Please design the folding blade for the drone's clockwise rotors, as seen from above. Two blades make a propeller of 762 mm diameter, which has to lift 63 N at about 2,450 rpm in hover and 156 N at 3,840 rpm.

The blade turns freely on a 9.85 mm steel bush, 30 mm from the rotor's axis. The space for its root is 6 mm high, between flat PTFE washers of 22 mm diameter. An O-ring presses the upper washer on the root with about 110 N, and gives way if the root is slightly thicker. When folded, it swings up to 140° and passes over the motor's flat top, which is 90 mm across and lies 14.5 mm below the root's mid-plane.

It works in sun, dust and pesticide mist at 0 to 40 °C. Dealers replace the two blades of a propeller together, and these must be alike in shape and weight. We need 2,000 a year, and spares.

A twisted aerofoil that must repeat exactly calls for moulding. PA6-GF30 is stiff and tough enough, and the gate sits on a small flat at the root, away from the working surface.

The root is a flat 26 mm disc, 6 mm thick, with a 10 mm hole. I estimate 71 g, centred 172 mm from the axis, so full speed pulls with 0.071 × 0.172 × 402² = 2.0 kN. Beside the hole that is 2,000 / (16 × 6) = 21 MPa on average, and roughly three times as much at its edge. An overspeed test must confirm it.

From the pivot the chord grows to 70 mm at 110 mm out, then narrows to 21 mm at the tip. From 76 mm outward the pitch falls from 19° to 6°, as the speed rises toward the tip. Thickness drops from 5.6 to 1.6 mm, which keeps the outer mass low.

The trailing edge hangs at most about 11 mm below the root's mid-plane, so it clears the motor when folded.

CAD program (build123d, mm):

```python
"""Blade CW."""

import math
from build123d import *

PIVOT_R = 30
ROOT_D = 26
ROOT_T = 6
BUSH_D = 10
PROP_D = 762  # 30 x 11 inch
BLADE = ((3, 11, -12, 5.6, 0, 0, 0), (24, 13, -18, 5.6, 4, 0, 0.2), (48, 15, -26, 5.4, 14, 0, 1.8), (76, 21, -40, 5, 19, 0, 3.6), (110, 23, -44, 4.6, 17, 0.5, 4), (155, 22, -42, 4.1, 13, 1.5, 3.8),
         (205, 19, -37, 3.5, 10.5, 3, 3.4), (255, 16, -32, 2.8, 9, 4.5, 2.9), (300, 13, -26, 2.3, 8, 6, 2.4), (332, 11, -20, 1.9, 7, 7, 1.9), (PROP_D / 2 - PIVOT_R, 5, -16, 1.6, 6, 7.5, 1.2))
TRAILING_EDGE = 0.8
UP = (Align.CENTER, Align.CENTER, Align.MIN)
CUT = Mode.SUBTRACT


def holes(d, points, low=-50, high=50):
    with Locations(*((x, y, low) for x, y in points)):
        Cylinder(d / 2, high - low, align=UP, mode=CUT)


def mean_line(row, share, hand):
    """The point of a section's mean line, that share of the chord behind its leading edge."""
    x, lead, trail, _, angle, rise, camber = row
    y = lead + share * (trail - lead)
    return Vector(x, hand * y, rise + (y - (lead + trail) / 2) * math.tan(math.radians(angle)) + 4 * camber * share * (1 - share))


def aerofoil(row, hand):
    thick = row[3]
    heights = [(0.75, 0.3 * thick + 0.15), (0.5, 0.45 * thick), (0.28, 0.5 * thick), (0.12, 0.42 * thick), (0.03, 0.23 * thick)]
    skin = lambda side: [mean_line(row, 1, hand) + Vector(0, 0, side * TRAILING_EDGE / 2), *(mean_line(row, s, hand) + Vector(0, 0, side * h) for s, h in heights)]
    points = [*skin(1), mean_line(row, 0, hand), *reversed(skin(-1))]
    return Face(Wire([Edge.make_spline(points, parameters=list(range(len(points)))), Edge.make_line(points[-1], points[0])]))


hand = -1

with BuildPart() as part:
    loft([aerofoil(row, hand) for row in BLADE])
    with BuildPart(Rot(0, 0, 180)):
        for side in (0, 180):
            Cone(ROOT_D / 2, ROOT_D / 2 - 0.1, ROOT_T / 2, align=UP, rotation=(side, 0, 0))
    holes(BUSH_D, [(0, 0)])
    split(bisect_by=Plane.YZ.offset(0.3 - ROOT_D / 2))  # a flat to trim the gate on

result = part.part
```
